- Upright inner wall of a side pod on a field carrier. It holds a 350 l fuel tank's floor and a hinged cover.
- Datum: axis of the lower front support post; (rearward, up).
- Four 50 mm posts, welded to the inboard face: (0, 0), (0, 445), (685, 255), (685, 425).
- The cover closes round the edge. Its inner corners are at (−580, −210), (−633, 45), (−468, 564), (−55, 685), (787, 685) and (861, 352). It must lift 32 mm to come off.
- The sloping floor is welded outboard: its top passes 31 mm above the datum and rises 0.39 per mm. Ribs below it are 105 mm deep.
- Gas-spring bracket: two M8 at (794, 520 ± 48), 1,400 N.
- Cover seal: four M6 along the front slope, at (−422, 551), (−382, 563), (−155, 629) and (−115, 641).
- Cables and a fuel line pass near (235, 637).
- 50 a year.

The tank and pod hang outboard of this wall, so it works as a bracket between the floor's ribs and four posts. Flat 9.5 mm S235 plate is stiff enough without folds, and it gives the posts, floor and hinges a solid edge to weld to. One laser cut makes it.

The outline follows the cover's inside with 1.5 mm of gap, so the cover shuts round it. The lower front edge needs more. The cover slopes back there by 53 mm in 255, so lifting it 32 mm brings it 6.7 mm nearer. That edge is set back a further 7 mm.

Below the floor the wall carries on as a skirt about 118 mm deep, measured square to the slope, so that the ribs are welded over their whole height. At the front it is cut off level.

One slot of 230 × 36 mm high up lets all lines through side by side. The bracket and seal holes are plain clearance holes.

The part in OpenSCAD (millimetres):

```openscad
/*
Left pod wall, in the vehicle's coordinates: x outward, y rearward, z up.

The brief's datum, the lower front post's axis, lies at y = -545, z = 975; the inboard face lies at x = 700.
*/

$fn = 96;

T10 = 9.53;
CLEAR_M6 = 6.6;  // ISO 273
CLEAR_M8 = 9;
POD_X = 700;
POD_WALL = T10;
POD_FLOOR_SLOPE = 0.39;
CREASE = [[POD_X, -1178, 1020], [1034, -1178, 1020], [1498, -834, 1108], [1498, 307, 1367]];
POD_BROW = [POD_X, -1015, 1533];
POD_PEAK = [1438, -784, 1606];
POD_RIDGE = [1140, -600, 1660];
POD_CHIN = [1015, -1125, 765];
POD_TAIL = [POD_X, 250, 1625];
WALL_SKIRT = 110;  // the wall reaches below the floor for the ribs
WALL_FOOT = 790;
WALL_GAP = 1.5;
COVER_STRUT_Y = 244;
STRUT_FOOT_Z = 1495;
STRUT_FOOT_SCREWS = [-48, 48];
WALL_RELIEF = 7;
SEAL = [380, 40, 9];  // it closes the gap under the cover's slope
SEAL_AT = 230;  // its middle from the ridge
SEAL_SCREWS = [for (s = [1, -1], u = [118, 160]) [s * u, -5]];
SIGNAL_SLOT = [230, 36];
TANK_WAY = [-310, 1612];

function side_view(p) = [p[1], p[2]];

// The line from a to b, moved to its left by inset, as [point, direction].
function edge(a, b, inset = 0) =
    let (d = (b - a) / norm(b - a))
    [a + [-d[1], d[0]] * (inset + WALL_GAP), d];

function crossing(e, f) = e[0] + e[1] * cross(f[0] - e[0], f[1]) / cross(e[1], f[1]);

front = side_view(CREASE[0]);
rear = side_view(CREASE[3]);
brow = side_view(POD_BROW);
peak = side_view(POD_PEAK);
ridge = side_view(POD_RIDGE);
chin = side_view(POD_CHIN);
tail = side_view(POD_TAIL);

// The wall's edges, anticlockwise seen from outboard.
edges = [
    edge([0, WALL_FOOT - 35], [1, WALL_FOOT - 35]),          // foot
    edge(chin, chin + [1, POD_FLOOR_SLOPE], -WALL_SKIRT),    // floor
    edge(rear, tail),                                        // back
    edge(ridge, ridge - [1, 0]),                             // roof
    edge(ridge, peak),                                       // slope
    edge(brow, front),                                       // upper front
    edge(front, chin, WALL_RELIEF)                           // lower front
];

module outline() {
    polygon([for (k = [0 : len(edges) - 1]) crossing(edges[k], edges[(k + 1) % len(edges)])]);
}

module holes(diameter, places) {
    for (p = places) translate(p) circle(d = diameter);
}

// A slot with round ends, along y.
module slot(size, centre) {
    translate(centre)
        hull()
            for (s = [-1, 1])
                translate([s * (size[0] - size[1]) / 2, 0]) circle(d = size[1]);
}

// On the outboard face of the pod's wall, inside the pod, along the cover's slope.
module seal_seat() {
    along = ridge - peak;
    translate(ridge)
        rotate(atan2(along[1], along[0]))
            translate([-SEAL_AT, -SEAL[1] / 2])
                children();
}

translate([POD_X, 0, 0])
    rotate([90, 0, 90])
        linear_extrude(POD_WALL)
            difference() {
                outline();
                holes(CLEAR_M8, [for (v = STRUT_FOOT_SCREWS) [COVER_STRUT_Y + T10 / 2, STRUT_FOOT_Z + v]]);
                seal_seat() holes(CLEAR_M6, SEAL_SCREWS);
                slot(SIGNAL_SLOT, TANK_WAY);
            }
```
